This gear drives a toy robot's wheel, and must let go when a child holds that wheel. It sits loose round the wheel's axle; measure outward from the outer face of the axle's collar, which is 6.9 mm across and 1.1 thick. A coil spring, 6.8 mm across, stands on that face and pushes outward with 8 N when 4.2 mm long. At 5.4 mm is the face of a clutch disc fixed to the axle: 10.8 mm across, with eight radial grooves 0.6 mm deep, flanks at 45 degrees, and a hub 5.3 mm in diameter reaching back to the collar. An 11-tooth pinion, module 0.5, 20 degrees, shifted +0.35, drives from 11.75 mm away and spans -1.85 to 1.95 mm; a larger wheel lies just inside it. Slip should start near 60 mN m in both directions, in grease. The yearly number is 400,000.

Making the gear itself the sliding half of the clutch saves a separate part. It has 36 teeth, 2.5 mm wide, and a drum that holds the spring and ends in eight ribs facing the grooves.

The drum's mouth slides on the collar and a 5.5 mm hole slides on the clutch's hub, so the gear is guided at both ends and stays in mesh. A 1.1 mm web between them takes the spring.

The ribs are 0.6 mm high with 45 degree flanks on both sides, so slip is equal either way. To ride out, the gear moves 0.5 mm inward: its teeth still lie on the pinion, and it clears the wheel beside it by 0.6 mm. At a mean radius of 4 mm the spring alone gives about 32 mN m; flank friction and further compression should bring it near 60, which is to be tested.

Greased acetal suits the sliding. Moulding forms teeth, drum and ribs in one tool half.

The model, in CadQuery:

```python
"""Output gear. It slides on the axle's collar and the clutch's hub; the spring lies in its drum.

z runs outward from the gear's inner face; the collar's outer face is at z = 0.75.
Names that end in _X are places along the axle, from the middle of the robot.
"""

import math
import cadquery as cq

DRAFT = 0.7  # bosses, ribs and bores
LEAST_DRAFT = 0.55  # long cores
MODULE, PRESSURE, SHIFT, BACKLASH = 0.5, 20, 0.35, 0.1
TIP_SHIFT = 0.1  # wheels' teeth are so much longer and pinions' shorter, to keep the mesh through the bearings' play
OUTPUT_TEETH = 36
OUTPUT_X, OUTPUT_W, OUTPUT_WEB, DRUM_PLAY = 23, 2.5, 1.1, 0.15
CLUTCH_D = 10.8
CLUTCH_HUB_D = 5.3
CLUTCH_RIBS, CLUTCH_RIB_W, CLUTCH_RIB_H = 8, 1.7, 0.6  # flanks at 45 degrees
CLUTCH_FITTED = 4.2
COLLAR_X = 22.65
COLLAR_D = 6.9
COLLAR_T = 1.1
CLUTCH_X = COLLAR_X + COLLAR_T


def slope(degrees):
    return math.tan(math.radians(degrees))


def polar(radius, degrees):
    return radius * math.cos(math.radians(degrees)), radius * math.sin(math.radians(degrees))


def pin(tip, root, d, draft=DRAFT):
    """A round boss or core pin along z, d across at its tip and wider toward its root."""
    root_r = d / 2 + abs(tip - root) * slope(draft)
    return (
        cq.Workplane("XZ")
        .polyline([(0, root), (root_r, root), (d / 2, tip), (0, tip)])
        .close()
        .revolve(360, (0, 0, 0), (0, 1, 0))
    )


def gear_outline(teeth, shift):
    """Involute teeth, the first on +x. Pinions are shifted out and wheels in, so the centres stay."""
    pitch_r, pressure = MODULE * teeth / 2, math.radians(PRESSURE)
    base_r, root_r = pitch_r * math.cos(pressure), pitch_r - MODULE * (1.25 - shift)
    tip_r = pitch_r + MODULE * (1 + shift - math.copysign(TIP_SHIFT, shift))
    involute = lambda a: math.tan(a) - a
    thick = MODULE * (math.pi / 2 + 2 * shift * math.tan(pressure)) - BACKLASH / 2
    half = lambda r: math.degrees(thick / (2 * pitch_r) + involute(pressure) - involute(math.acos(min(base_r / r, 1))))
    radii = [base_r, base_r + 0.42 * (tip_r - base_r), tip_r]
    outline = cq.Workplane("XY").moveTo(*polar(root_r, -half(base_r)))
    for k in range(teeth):
        at = 360 * k / teeth
        rise, fall = [polar(r, at - half(r)) for r in radii], [polar(r, at + half(r)) for r in radii[::-1]]
        outline = (
            outline.lineTo(*rise[0])
            .threePointArc(rise[1], rise[2])
            .lineTo(*fall[0])
            .threePointArc(fall[1], fall[2])
            .lineTo(*polar(root_r, at + half(base_r)))
        )
        if k < teeth - 1:
            outline = outline.lineTo(*polar(root_r, at + 360 / teeth - half(base_r)))
    return outline.close()


def clutch_rib(z, height):
    """A radial rib that stands on z; the clutch's grooves have the same flanks."""
    base, top = CLUTCH_RIB_W / 2, CLUTCH_RIB_W / 2 - height
    start = CLUTCH_HUB_D / 2 - 0.3
    return (
        cq.Workplane("YZ", origin=(start, 0, 0))
        .polyline([(-base, z), (base, z), (top, z + height), (-top, z + height)])
        .close()
        .extrude(CLUTCH_D - start)
        .intersect(cq.Workplane("XY").circle((CLUTCH_D - 0.4) / 2).extrude(10))
    )


drum_end = CLUTCH_X + CLUTCH_FITTED - OUTPUT_X
face = drum_end + OUTPUT_WEB

gear = gear_outline(OUTPUT_TEETH, -SHIFT).extrude(OUTPUT_W)
gear = gear.union(pin(face, OUTPUT_W, CLUTCH_D))

rib = clutch_rib(face, CLUTCH_RIB_H)
for k in range(CLUTCH_RIBS):
    gear = gear.union(rib.rotate((0, 0, 0), (0, 0, 1), 360 * k / CLUTCH_RIBS))

gear = gear.cut(pin(drum_end, 0, COLLAR_D + DRUM_PLAY - 0.1, LEAST_DRAFT))
gear = gear.faces("<Z").workplane(origin=(0, 0, 0)).hole(CLUTCH_HUB_D + 0.2)

result = gear
```
